The back of this 660 V breaker has open wells with live screw heads and bolt ends in them. They stop 8 mm and 7 mm short of the earthed steel panel. Please design a cover for the wells, so that swarf or a loose washer cannot bridge that gap. The breaker must still sit flat on the panel.

From the middle of the four panel screws:

- The moulded base has a recess 98.6 mm wide, 164 mm high and 0.6 mm deep, with 2 mm corners.
- The wells reach 47 mm to either side and 81 mm up and down.
- M4 panel screws pass through 5.6 mm bores at 36 × 138 mm. The nearest live wells start 7 mm from the bores' centres.

The breaker works in still indoor air at 40 °C, but at full current its heaters reach 125 °C and warm the live screws in the wells. The sheet carries no load. It goes on after the last screw and stays on for life. Volume is 30,000 a year.

One sheet over the whole recess covers every well at once. It measures 98 × 163.4 mm, which leaves 0.3 mm all round for placing it by hand, and its 2 mm corners match the recess.

Polyester film insulates well and can be bought with adhesive on one side, so it needs no fasteners near live metal. It is in common use to 120 °C, and over 6 mm of air keeps it from the screws and bolts, which are cooler than the heaters. The adhesive must be acrylic, as rubber-based ones soften in such warmth. At 0.5 mm it is stiff enough to span the wells without sagging into them. With some 0.05 mm of adhesive under it, it still lies about 0.05 mm below the base's back face, so the base and not the film bears on the panel.

The only openings are four 6 mm holes for the panel screws. They are 0.2 mm larger all round than the bores, so a slightly shifted sheet does not catch the screws. About 4 mm of glued film remains between each hole and the nearest live well. A steel-rule die cuts outline and holes in one stroke.

The model, in build123d:

```python
"""Back sheet. The origin is on the centre line at the breaker's lower end, with y up: the middle of the four panel screws is at (0, 87.5)."""

from build123d import *

HEIGHT = 175
PITCH = 36
SIDES = (-1, 1)
MOUNT_Z = 18.5  # four M4 panel screws at 36 x 138


def outline(*corners, holes=()):
    """A plate's face from its corners (x, y, radius) and holes (x, y, diameter); a Vector may stand for x, y."""
    def point(item):
        return Vector(*item[:-1])
    with BuildSketch() as face:
        with BuildLine():
            FilletPolyline([point(c) for c in corners], radius=[c[-1] for c in corners], close=True)
        make_face()
        for hole in holes:
            with Locations(point(hole)):
                Circle(hole[-1] / 2, mode=Mode.SUBTRACT)
    return face.sketch


def mirrored(*corners):
    """The corners of one half and their mirror image about the y axis."""
    return [*corners, *[(-x, y, r) for x, y, r in reversed(corners)]]


def plate(face, thickness):
    with BuildPart() as piece:
        extrude(face, thickness)
    return piece.part


holes = [(s * PITCH / 2, z, 6) for s in SIDES for z in (MOUNT_Z, HEIGHT - MOUNT_Z)]

result = plate(outline(*mirrored((49, 5.8, 2), (49, HEIGHT - 5.8, 2)), holes=holes), 0.5)
```
